This piece joins a gearbox shaft to a 330 mm disc brush that a cleaner swaps by hand. The brush must find its place by itself and tilt 4 degrees any way. Heights are from the centre of the brush's ball seat.

- Brush: spherical seat of 24 mm radius in a plate whose top is at -11 and underside at -17.
- It hangs on three shoulder screws on an 84 mm circle, with 8 by 16 mm shoulders and M6 threads 11 mm long. Their heads begin at -21, are 13 mm across and 5.5 mm high, and enter through 16 mm holes in the brush's plate, which then twists to lock.
- Shaft: 20 mm, with its shoulder at +11 and its end at -18, tapped M8. Its 6 mm key stands 2.5 mm proud and has 16 mm of straight flank.
- Gearbox screw heads, 13 mm across on a 70 mm circle, hang down to +9.
- Torque 16 N m, peak 32; thrust up to 315 N.
- Wet, with detergent. 300 a year.

Everything here is round about the shaft, so I turn it from 6061 bar, broach the keyway and anodise it against detergent.

The lower end is a zone of a 24 mm radius ball. It narrows to 14.7 mm radius at the bottom, while the seat's mouth is 21.4 mm, so the ball by itself can catch the brush almost 7 mm off centre. But the screws' heads hang 7.5 mm below the ball and enter the brush's holes first, and 16 mm holes would let them in only 1.5 mm off centre, which the cleaner would have to find by hand. I therefore ask the brush's designer for 26 mm holes, so that the heads pass 6.5 mm off centre and the ball does the rest. The brush's twist of 30 degrees carries the heads 21.7 mm along, which still brings them 2.2 mm clear of the larger holes. The ball takes the thrust and lets the disc tilt.

The shoulders' length puts the flange's underside at -5. The flange is 11 mm thick, which gives the M6 threads their full length and leaves 3 mm below the gearbox's screw heads. At 110 mm diameter it has 10 mm of metal outside each thread. A 40 mm boss passes inside the ring of heads and meets the shaft's shoulder.

At 32 N m the key pushes with 3,200 N on 2.5 by 16 mm, or 80 MPa, which 6061-T6 carries well.

CAD program (CadQuery, mm):

```python
"""Brush hub. Its ball centres the brush's seat, presses on it and lets it tilt.
z = 0 is the hub's lower end, 19 below the ball's centre; HUB_Z, HUB_FACE and GIMBAL_Z are heights above the floor."""

import cadquery as cq

SHAFT_D = 20
KEY_W = 6
HUB_Z = 34
HUB_FACE = 48
HUB_STEPS = [(110, 11), (40, 5)]
LUG_PCD = 84
GIMBAL_Z = 53
GIMBAL_R = 24

HUB_H = HUB_FACE - HUB_Z + sum(h for d, h in HUB_STEPS)

(flange, b), (boss, c), a = *HUB_STEPS, HUB_FACE - HUB_Z

ball = cq.Workplane("XY", origin=(0, 0, GIMBAL_Z - HUB_Z)).sphere(GIMBAL_R)
keyway = cq.Workplane("XY").box(SHAFT_D / 2 + 2.8, KEY_W, HUB_H, centered=(False, True, False))  # DIN 6885 keyway

result = (
    cq.Workplane("XY")
    .circle(flange / 2)
    .extrude(a)
    .intersect(ball)
    .union(cq.Workplane("XY", origin=(0, 0, a)).circle(flange / 2).extrude(b))
    .union(cq.Workplane("XY", origin=(0, 0, a + b)).circle(boss / 2).extrude(c))
    .faces(">Z")
    .workplane(origin=(0, 0, 0))
    .hole(SHAFT_D)
    .faces(">Z")
    .edges(cq.selectors.RadiusNthSelector(0))
    .chamfer(0.5)
    .cut(keyway)
    .faces(">Z")
    .workplane(origin=(0, 0, 0))
    .polarArray(LUG_PCD / 2, 60, 360, 3)
    .hole(6)
)
```
